Grippers of up to 5 kg bolt to the end of a robot arm by ISO 9409-1-50-4-M6, and this part offers them that face and closes the wrist. Behind the face, a ring on the arm ends at 29 mm in a spigot 69.96 mm across, with a gasket's lower side, 75 mm across, at 32 mm. The ring has eight M3 threads on a 63 mm circle, 6 mm of each free to use, and a 2.5 mm pin on the same circle, 8.5° past one of them (anticlockwise, seen from the arm), that stands out 3 mm. A circuit board inside the ring needs a clear room 57 mm across and 15 mm deep below the spigot for plugs and wires. A push button (M12 × 0.75) and a socket (M12 × 1), each with a collar up to 14.5 mm across, enter from the side a quarter turn apart, the button in line with the standard's locating pin and, counted the same way round, 166° before the ring's pin. Brake stops twist the joint with 35 N m. It is used indoors, and 1,500 are made a year.

Eight M3 screws at 2.2 kN hold 8 × 2,200 × 0.15 × 0.0315 = 83 N m by friction, well above 35. Their circle is also the standard's pilot diameter, 63 mm. So their heads sink 10 mm into the tool face and notch the pilot's rim in eight places; the rim between them still centres the tool.

The body is turned from 6061 bar, 75 mm across like the gasket. A 57 mm room, 17 mm deep, leaves a floor of 12 mm. That takes M6 threads 8 mm deep without breaking through, and 6 mm remains under the 31.5 mm recess.

Button and socket sit midway between screws, 19.5 mm behind the tool face, on flat seats milled 15 mm across. The wall there is 7.5 and 6 mm thick, enough for their threads. Tumbling breaks the notches' sharp edges.

CAD program (FreeCAD, mm):

```python
"""Tool flange. The tool face lies at z = -44 and points to -Z; z = 0 is 44 mm behind it, where the ring meets the joint."""

import FreeCAD as App
import Part
from FreeCAD import Vector
from math import radians, tan

FLANGE_OFFSET = 100
SMALL_FRONT, SMALL_N, SMALL_PCD = 56, 8, 63
LEAD_IN = 0.5
PILOT = 3  # length of each pilot
DOWEL_OUT = 3
PIN_CLOSE = 0.02
PITCH = {2: 0.4, 2.5: 0.45, 3: 0.5, 4: 0.7, 5: 0.8, 6: 1}
CLEAR = {2: 2.2, 2.5: 2.9, 3: 3.4, 4: 4.5, 5: 5.5, 8: 9}
HEAD = {2: 3.8, 2.5: 4.5, 3: 5.5, 4: 7, 5: 8.5}
DRILL_POINT = 140
TOOL_RING, LIGHT_RING, TOOL_D, TOOL_SEAT, TOOL_ROOM, TOOL_FLOOR = 8, 4, 75, 70, 57, 12
TOOL_LENGTH = FLANGE_OFFSET - SMALL_FRONT
TOOL_SPIGOT = TOOL_RING + LIGHT_RING + PILOT
ISO_PILOT, ISO_RECESS, ISO_STEP, ISO_PCD, ISO_M = 63, 31.5, 6, 50, 6  # ISO 9409-1-50-4-M6
TOOL_SCREW_SEAT = 34
TOOL_DOWEL, TOOL_DOWEL_AT = 2.5, 188.5
BUTTON_AT, SOCKET_AT, PORT_Z, PORT_M, PORT_D = 22.5, 112.5, -24.5, 12, 15
BUTTON_SEAT = 36
SOCKET_SEAT = 34.5
FLIP = App.Rotation(Vector(1, 0, 0), 180)


def turned(angle):
    return App.Placement(Vector(0, 0, 0), App.Rotation(Vector(0, 0, 1), angle))


def ring_of(count, pcd, z, start=0, down=False):
    """Places on a bolt circle; each one's z points out of the face."""
    seat = App.Placement(Vector(pcd / 2, 0, z), FLIP if down else App.Rotation())
    return [turned(start + 360 / count * k) * seat for k in range(count)]


def radial(angle, radius, z):
    return turned(angle) * App.Placement(Vector(radius, 0, z), App.Rotation(Vector(0, 1, 0), 90))


def chamfered(corners):
    """An outline of (r, z) points; a third number chamfers that corner."""
    points = []
    for k, corner in enumerate(corners):
        here = Vector(corner[0], 0, corner[1])
        if len(corner) > 2:
            for end in (corners[k - 1], corners[(k + 1) % len(corners)]):
                way = Vector(end[0], 0, end[1]) - here
                points.append(here + way * (corner[2] / way.Length))
        else:
            points.append(here)
    return points


def revolved(corners):
    points = chamfered(corners)
    section = Part.Face(Part.makePolygon(points + [points[0]]))
    return section.revolve(Vector(0, 0, 0), Vector(0, 0, 1), 360)


def pilot_hole(kind, d, depth):
    """Diameter and depth of the drill that goes before a tap or reamer."""
    if kind == "tap":
        return round(d - PITCH[d] + 0.01, 1), depth + 1.6 * PITCH[d]
    return round(d - 0.2, 1), depth + 0.6


def hole_tools(kind, d, depth, places, through=False):
    """The solids that these holes take out of a piece."""
    corners = [(0, 0), (d / 2, 0), (d / 2, -depth), (0, -depth)]
    if kind in ("tap", "ream") and not through:
        pilot_d, pilot_depth = pilot_hole(kind, d, depth)
        corners[3:] = [(pilot_d / 2, -depth), (pilot_d / 2, -pilot_depth),
                       (0, -pilot_depth - pilot_d / 2 / tan(radians(DRILL_POINT / 2)))]
    tool = revolved(corners)
    return [tool.transformed(place.toMatrix()) for place in places]


BUTTON, SOCKET = radial(BUTTON_AT, BUTTON_SEAT, PORT_Z), radial(SOCKET_AT, SOCKET_SEAT, PORT_Z)
TOOL_PIN = ring_of(1, SMALL_PCD, -TOOL_SPIGOT, TOOL_DOWEL_AT)[0]  # clocks the flange to the ring


def tool_flange_outline():
    face, rim, floor = -TOOL_LENGTH, -TOOL_RING - LIGHT_RING, TOOL_FLOOR - TOOL_LENGTH
    return [(0, face + ISO_STEP), (ISO_RECESS / 2, face + ISO_STEP), (ISO_RECESS / 2, face, LEAD_IN), (ISO_PILOT / 2, face, LEAD_IN), (ISO_PILOT / 2, face + ISO_STEP),
            (TOOL_D / 2, face + ISO_STEP, 1), (TOOL_D / 2, rim, 0.3), (TOOL_SEAT / 2, rim, LEAD_IN), (TOOL_SEAT / 2, -TOOL_SPIGOT), (TOOL_ROOM / 2, -TOOL_SPIGOT),
            (TOOL_ROOM / 2, floor), (0, floor)]


def tool_screw_places(z):
    return ring_of(SMALL_N, SMALL_PCD, z, down=True)


def tool_flange_holes():
    port_mouth = App.Placement(Vector(0, 0, 4), App.Rotation())
    return (hole_tools("counterbore", HEAD[3] + 0.5, TOOL_LENGTH - TOOL_SCREW_SEAT, tool_screw_places(-TOOL_LENGTH))
            + hole_tools("drill", CLEAR[3], TOOL_SCREW_SEAT - TOOL_SPIGOT, tool_screw_places(-TOOL_SCREW_SEAT), True)
            + hole_tools("tap", ISO_M, 8, ring_of(4, ISO_PCD, -TOOL_LENGTH, BUTTON_AT + 45, down=True))
            + hole_tools("ream", ISO_M, 7, ring_of(1, ISO_PCD, -TOOL_LENGTH, BUTTON_AT, down=True))
            + hole_tools("ream", TOOL_DOWEL + PIN_CLOSE, DOWEL_OUT + 0.5, [TOOL_PIN])
            + hole_tools("counterbore", PORT_D, 4, [port * port_mouth for port in (BUTTON, SOCKET)])
            + hole_tools("tap", PORT_M, 9, [BUTTON], True)
            + hole_tools("tap", PORT_M, 7.5, [SOCKET], True))


flange = revolved(tool_flange_outline())
result = flange.cut(tool_flange_holes())
Part.show(result)
```
